A welder's hand control uses a bought die-cast box base, 190 × 90 mm with 6 mm corner radii and 3 mm walls, 56 mm deep inside, with M4 threads 14 mm deep at ±87 and ±37 mm from its centre; it needs a matching lid that carries the operators. These are an emergency stop for a 22 mm hole with a 36 mm head, a 22 mm potentiometer with a 46 mm knob, and six 16 mm push buttons with 22 mm heads; their contact blocks reach 42 mm below the panel and are 30 mm wide for the large ones and 21 mm for the small. It gets dropped, and is handled with gloves among spatter; 60 are needed a year.

Sixty lids a year don't repay a casting die, so the lid is milled from 6061-T6 flat bar. It follows the box's outline and is 11 mm high. The inside is cut 8 mm deep, which leaves a 3 mm top for the operators to clamp and 3 mm walls that continue the box's. Solid corners remain round the four M4 screws, whose heads are countersunk so that they don't catch on gloves.

The emergency stop sits alone at one end, 66 mm from the centre, with 7 mm between its head and the nearest button. The speed knob is toward the other end, 56 mm out. The six buttons stand between them in two rows of three. Their 25 mm pitch along a row leaves 4 mm between contact blocks and 3 mm between heads.

The model, in CadQuery:

```python
"""Pendant lid."""

import math
import cadquery as cq

OPERATOR_HOLE = 22.3
PENDANT_L = 190
PENDANT_W = 90
PENDANT_R = 6
PENDANT_WALL = 3
LID_H = 11
LID_POST_R = 7
LID_SCREWS = [(x, y) for x in (-87, 87) for y in (-37, 37)]
STOP_AT, KNOB_AT = (-66, 0), (56, 0)
BUTTON_HOLE = 16.2
BUTTONS = [(x, y) for x in (-30, -2) for y in (-25, 0, 25)]
CLEAR = {3: 3.4, 4: 4.5, 5: 5.5, 6: 6.6, 8: 9, 10: 11, 12: 13.5, 14: 15.5, 16: 17.5}


def lid_room(z, height):
    """The room in the pendant, between its four screw posts."""
    plane = cq.Workplane("XY", origin=(0, 0, z))
    posts = (
        plane.pushPoints([(x + math.copysign(LID_POST_R, x), y + math.copysign(LID_POST_R, y)) for x, y in LID_SCREWS])
        .rect(4 * LID_POST_R, 4 * LID_POST_R)
        .extrude(height)
        .edges("|Z")
        .fillet(LID_POST_R)
    )
    return (
        plane.rect(PENDANT_L - 2 * PENDANT_WALL, PENDANT_W - 2 * PENDANT_WALL)
        .extrude(height)
        .cut(posts)
        .edges("|Z")
        .filter(
            lambda e: abs(e.Center().x) > PENDANT_L / 2 - PENDANT_WALL - 0.1
            or abs(e.Center().y) > PENDANT_W / 2 - PENDANT_WALL - 0.1
        )
        .fillet(4.5)
    )


lid = (
    cq.Workplane("XY")
    .rect(PENDANT_L, PENDANT_W)
    .extrude(LID_H)
    .edges("|Z")
    .fillet(PENDANT_R)
    .cut(lid_room(0, LID_H - PENDANT_WALL))
)
lid = (
    lid.faces(">Z")
    .workplane(origin=(0, 0, LID_H))
    .pushPoints([STOP_AT, KNOB_AT])
    .hole(OPERATOR_HOLE)
    .pushPoints(BUTTONS)
    .hole(BUTTON_HOLE)
    .pushPoints(LID_SCREWS)
    .cskHole(CLEAR[4], 2 * 4.5, 90)
)

result = lid
```
